A child must not be able to touch a kart's spinning brake disc from above or from the sides. The datum is the 20 mm rear axle, where it passes over the right frame rail, a 25 mm tube whose top is 24.5 mm below the axle's axis. The 160 mm disc turns 35 mm inboard of the rail's axis. The caliper and its bracket reach 98 mm above the axle, 110 mm behind it and 67 mm inboard of the rail; the axle's bearing reaches 51 mm outboard. The battery box begins 77 mm inboard and the tyre 78 mm outboard. The cover comes off for service with the axle in place. It bears no load but stones and a leaning hand, and gets wet and muddy. We need 2,000 a year.

The cover has to drop over a fitted axle, so I make it a box that is open below, with a slot in each long wall. The slots are 30 mm wide and leave 5 mm round the axle.

The box is folded from one piece of 1 mm S235 sheet, laser cut and powder coated. A roof, four walls and two feet come out of a cross-shaped blank, with no welding. The feet are folded first and the long walls last.

The neighbours set its size. The roof is 105 mm above the axle, and the rear wall is 116 mm behind it, so the bracket has 6 mm of air both ways. The front wall stands 93 mm ahead, 13 mm clear of the disc. The long walls are 72 mm inboard and 58 mm outboard of the rail, between the caliper and the battery box on one side and the bearing and the tyre on the other.

Each foot takes one M6 bolt down through the rail. The open underside lets mud fall out. But the walls end level with the rail's top, and alone they would leave the disc's lower 55 mm within reach under them. The guard can't close under the rail that it drops onto, so it needs a skirt, and the kart must not be driven without one.

The skirt is a separate part, and I ask its designer for the same sheet, cut, folded and coated like the box. Its walls stand in line with the guard's, 130 by 211 mm outside, and run from the guard's feet down to 85 mm below the axle, 5 mm past the disc. A tongue 28 mm wide on each long side closes the slot up to 5 mm under the axle, or a finger could pass below the disc's hub. The skirt is notched for the rail, for the brake hose and for the skid that runs under the disc, with no gap over 5 mm.

The skid is welded to the frame at both ends, so the skirt is in two pieces, which part between the rail and the skid: the outer one goes up from below, and the inner one slides over the skid from inboard. Their feet lie under the guard's, where these stand out past the rail on both sides. The guard's feet have four holes there, each for an M6x12 button-head screw and a locknut. For service the skirt comes off first, then the guard lifts off.

The model of the guard, in OpenSCAD, with the holes for the skirt's screws:

```openscad
/*
Disc guard, drawn upside down.

The origin is on the roof's outer face, 105 mm above the axle's axis and 7 mm inboard of the rail's.
X runs outboard, Y backward and Z down.
*/

$fn = 96;

HOLE_6 = 6.6;
TYRE_R = 165;
TUBE = 25;
FRAME_Z = 128;
RAIL_X = 240;
DECK = FRAME_Z + TUBE / 2;
HOOD_X = [168, 298];
HOOD_Z = 270;
HOOD_T = 1;
HOOD_FOOT = 22;
HOOD_BOLT = 12;
AXLE_SLOT = 30;
HOOD_ENDS = [[-188, 115], [-92, 115]];  // ahead of the axle and behind it: the chain's side, the disc's side
SKIRT_SCREW = 53;  // the skirt's screws lie this far to each side of the guard's middle

side = -1;

t = HOOD_T;
front = HOOD_ENDS[side == 1 ? 0 : 1][0];
rear = HOOD_ENDS[side == 1 ? 0 : 1][1];
depth = HOOD_Z - DECK;
half = (HOOD_X[1] - HOOD_X[0]) / 2 - 2 * t;
middle = (front + rear) / 2;
length = rear - front;
corner = 5;
eps = 0.1;

function arc(centre, r, from, to, steps = $fn / 4) = [
    for (i = [0:steps])
        let (a = from + (to - from) * i / steps)
            centre + r * [cos(a), sin(a)]
];

// a rectangle that stands on the X axis, its two lower corners rounded
module rounded(width, height, r) {
    polygon(concat(
        arc([r - width / 2, r], r, 180, 270),
        arc([width / 2 - r, r], r, 270, 360),
        [[width / 2, height], [-width / 2, height]]
    ));
}

module end_profile() {
    roof_bend = [length / 2, 2 * t];
    foot_bend = [length / 2 + 3 * t, depth - 2 * t];
    foot_end = length / 2 + t + HOOD_FOOT + eps;
    outline = concat(
        arc(roof_bend, 2 * t, -90, 0),
        arc(foot_bend, t, 180, 90),
        [[foot_end, depth - t], [foot_end, depth]],
        arc(foot_bend, 2 * t, 90, 180),
        arc(roof_bend, t, 0, -90)
    );
    polygon(concat(
        outline,
        [for (i = [len(outline) - 1:-1:0]) [-outline[i][0], outline[i][1]]]
    ));
}

// the end walls with their feet, one half drawn and mirrored
module ends() {
    difference() {
        intersection() {
            rotate([90, 0, 90])
                linear_extrude(2 * half, center = true)
                    end_profile();
            // the plan, with the feet's rounded corners
            translate([0, 0, -t])
                linear_extrude(depth + 2 * t)
                    hull()
                        for (x = [-1, 1], y = [-1, 1])
                            translate([
                                x * (half - t - corner),
                                y * (length / 2 + t + HOOD_FOOT - corner)
                            ])
                                circle(corner);
        }
        for (y = [-1, 1])
            translate([
                side * ((HOOD_X[0] + HOOD_X[1]) / 2 - RAIL_X),
                y * (length / 2 + t + HOOD_BOLT),
                0
            ])
                cylinder(d = HOLE_6, h = depth + t);
    }
}

// the side walls
module sides() {
    intersection() {
        rotate([90, 0, 0])
            linear_extrude(length, center = true)
                difference() {
                    rounded(2 * (half + 2 * t), depth + t, 2 * t);
                    translate([0, t])
                        rounded(2 * (half + t), depth + t, t);
                }
        rotate([90, 0, 90])
            linear_extrude(2 * (half + 3 * t), center = true)
                translate([0, depth])
                    rotate(180)
                        rounded(length - 2 * t, depth + t, corner);
    }
}

// the axle's slots, open at the walls' edges
module slots() {
    rotate([90, 0, 90])
        linear_extrude(4 * half, center = true)
            hull()
                for (z = [0, depth])
                    translate([0, HOOD_Z - TYRE_R + z])
                        circle(d = AXLE_SLOT);
}

// the screws that hold the skirt's feet under the guard's
module screws() {
    for (x = [-1, 1], y = [-1, 1])
        translate([x * SKIRT_SCREW, y * (length / 2 + t + HOOD_BOLT), 0])
            cylinder(d = HOLE_6, h = depth + 2 * t);
}

difference() {
    union() {
        translate([0, middle, 0]) ends();
        difference() {
            translate([0, middle, 0]) sides();
            slots();
        }
    }
    translate([0, middle, 0]) screws();
}
```
